We need a carrier for a spinning lidar and its interface box, hung under a bar on a robot's mast.

The bar is 20 mm square and runs along y. Datum: the first bolt's axis, on the bar's underside. That M5 screw comes down through the bar. A second M5 screw goes up through your part and the bar at y = 38. The bar ends at y = 50.

The lidar's motor is centred at x = 55, y = 89. It has a 78 mm flange that rests on top, with four M3 threads on a 70 mm circle at 45 degrees to the axes, and a 60 mm body that hangs 13 mm below the flange. The interface box, 44 mm square, stands on top at x = 91, y = 8, with M3 threads 12 mm either side of its middle in y.

Lidar and motor weigh about 0.7 kg and turn at 180 deg/s. The robot jolts over rubble, in any weather. One per robot, 20 robots a year.

Both units stand at one level under a bar, so a single flat plate carries them. I cut it by laser from 5 mm 6061-T6.

The motor drops through a 60.4 mm hole and rests on its flange. That keeps the spinning mass low over the plate. Round the hole a ring of 42 mm radius remains, nearly 12 mm wide, with four 3.4 mm holes for the flange's screws.

From there the outline widens toward the bar and the box, instead of leaving the lidar on a narrow arm. The weight hangs 75 mm from the second bolt, so its moment is only 0.7 x 9.81 x 0.075 = 0.5 N m; the width is there for jolts.

The first bolt hole is tapped M5 through the full 5 mm, so that screw needs no nut below. The second is a clearance hole, and two 3.4 mm holes take the box. The outer corners are rounded by 5 mm; the two hollow ones, where the ring meets the plate's sides, stay sharp.

The model, in build123d:

```python
"""Lidar plate. The brief's datum lies at x = -203, y = 80, z = 0 here; the axes point the same way, and the plate's top is on z = 0."""

import math
from build123d import *

def sin(degrees):
    return math.sin(math.radians(degrees))


def cos(degrees):
    return math.cos(math.radians(degrees))


def polar(radius, degrees, about=(0, 0)):
    return about[0] + radius * cos(degrees), about[1] + radius * sin(degrees)


def around(count, diameter, start=0, about=(0, 0)):
    return [polar(diameter / 2, start + 360 * k / count, about) for k in range(count)]


CLEAR = {3: 3.4, 4: 4.5, 5: 5.5, 6: 6.6, 8: 9}  # clearance holes, ISO 273
PAIR_HOLES = [(-12, 0), (12, 0)]
BAR = 20
BOOM_X = -203
BOOM_END = 130
STUB_Y = 118
BOOM_SCREW_Y = 80
LIDAR_AT = (-148, 169)
LIDAR_BOX_AT = (-112, 88)
LIDAR_PLATE_T = 5
LIDAR_MOTOR_D = 60
LIDAR_MOTOR_SCREWS = around(4, 70, 45)
ADD, CUT = Mode.ADD, Mode.SUBTRACT
FROM_BASE = (Align.CENTER, Align.CENTER, Align.MIN)


def facing(origin, way, across=None):
    """A place whose z points along way."""
    return Location(Plane(origin, x_dir=across or ((0, 1, 0) if way[0] else (1, 0, 0)), z_dir=way))


def spots(points, at, way=1, axis="z"):
    """Places on a face square to an axis; points hold the other two coordinates."""
    k = "xyz".index(axis)
    return [facing((*p[:k], at, *p[k:]), tuple(way * (i == k) for i in range(3))) for p in points]


def rod(d, points, start, end, axis="z", mode=ADD):
    with Locations(*spots(points, min(start, end), 1, axis)):
        Cylinder(d / 2, abs(end - start), align=FROM_BASE, mode=mode)


def drill(d, points, start, end, axis="z"):
    rod(d, points, start, end, axis, CUT)


def at_each(places, holes):
    return [(a + x, b + y) for a, b in places for x, y in holes]


with BuildPart() as piece:
    with BuildSketch():
        left, (x, y) = BOOM_X - BAR / 2, LIDAR_BOX_AT
        Polygon((left, y - 24), (x + 22, y - 24), (x + 22, y + 34), (LIDAR_AT[0] + 38, LIDAR_AT[1]), (LIDAR_AT[0] - 38, LIDAR_AT[1]),
            (left, BOOM_END), align=None)
        fillet(vertices(), 5)
        with Locations(LIDAR_AT):
            Circle(42)
    extrude(amount=-LIDAR_PLATE_T)
    drill(5, [(BOOM_X, BOOM_SCREW_Y)], -LIDAR_PLATE_T, 0)
    drill(CLEAR[5], [(BOOM_X, STUB_Y)], -LIDAR_PLATE_T, 0)
    drill(CLEAR[3], at_each([LIDAR_AT], LIDAR_MOTOR_SCREWS) + at_each([LIDAR_BOX_AT], [p[::-1] for p in PAIR_HOLES]), -LIDAR_PLATE_T, 0)
    drill(LIDAR_MOTOR_D + 0.4, [LIDAR_AT], -LIDAR_PLATE_T, 0)

result = piece.part
```
